A robot's forearm swings through 100° between two side plates. One is driven by a servo; this is the other, which runs on a ball bearing. Datum: the elbow's axis, on the side of the plate that faces the elbow; the forearm lies along −y.

- Bearing: 8 × 16 × 5 mm on the axis, held by its outer ring.
- The fixed elbow's side is 0.4 mm behind the datum face. From 20.5 mm above the axis, seen with the arm straight, the elbow juts out over the plate, up to 9 mm outward from the datum face and 21 mm to each side; the plate must clear this throughout its swing.
- Forearm: M4 threaded inserts at (±9, −41), flush with the datum face.
- Room: 8 mm outward from the datum face, including screw heads, and 20 mm to each side of the y axis.
- Load: 110 N in the plate's plane, when the arm's twist drive stalls.
- The same part should suit left and right arms; 200 a year.

A flat plate does this job, so it is laser-cut from aluminium. The bearing's width sets the thickness: at 5 mm the seat holds the whole ring, and button-head M4 screws outside it still stay within the 8 mm. Stress would allow far less. It is highest with the arm straight, when the 110 N acts across the plate, 41 mm from the screws: that makes 4.5 N m, and 9 MPa in the section through their holes.

A laser edge is neither round nor smooth enough for a bearing, so the seat is cut small and reamed to 15.99 mm for a light press.

The end round the axis has a 15 mm radius, which leaves 7 mm of metal round the bearing and lets the plate swing without a corner standing out. With the forearm fully bent, the plate's long edge passes 1.5 mm under the elbow's overhang. From there it runs down 30 mm wide to 7 mm past the two 4.5 mm screw holes. It is symmetrical about its length, so one part fits both arms. Black paint finishes it.

The part in FreeCAD (millimetres):

```python
"""Forearm idler cheek."""

import FreeCAD as App
import Part
from FreeCAD import Vector

N7 = 0.01
CHEEK_R = 15
IDLER_CHEEK_T = 5
CHEEK_SCREW_Y = 9
FORE_ROOT = 41


def down(points, top, d, depth):
    """Holes that go down from the height top."""
    return [Part.makeCylinder(d / 2, depth, Vector(x, y, top), Vector(0, 0, -1)) for x, y in points]


def cheek_holes(root):
    thick = IDLER_CHEEK_T
    return down([(y, -root) for y in (-CHEEK_SCREW_Y, CHEEK_SCREW_Y)], thick, 4.5, thick) + (
        down([(0, 0)], thick, 16 - N7, thick))  # the seat of a 688


root = FORE_ROOT
low = -(root + 7)

outline = Part.Wire([
    Part.Arc(Vector(CHEEK_R, 0, 0), Vector(0, CHEEK_R, 0), Vector(-CHEEK_R, 0, 0)).toShape(),
    Part.LineSegment(Vector(-CHEEK_R, 0, 0), Vector(-CHEEK_R, low, 0)).toShape(),
    Part.LineSegment(Vector(-CHEEK_R, low, 0), Vector(CHEEK_R, low, 0)).toShape(),
    Part.LineSegment(Vector(CHEEK_R, low, 0), Vector(CHEEK_R, 0, 0)).toShape(),
])
plate = Part.Face(outline).extrude(Vector(0, 0, IDLER_CHEEK_T))
corners = [e for e in plate.Edges
           if abs(e.CenterOfMass.y - low) < 0.01 and abs(e.CenterOfMass.z - IDLER_CHEEK_T / 2) < 0.01]
plate = plate.makeFillet(4, corners)
plate = plate.cut(cheek_holes(root))

result = plate
Part.show(result)
```
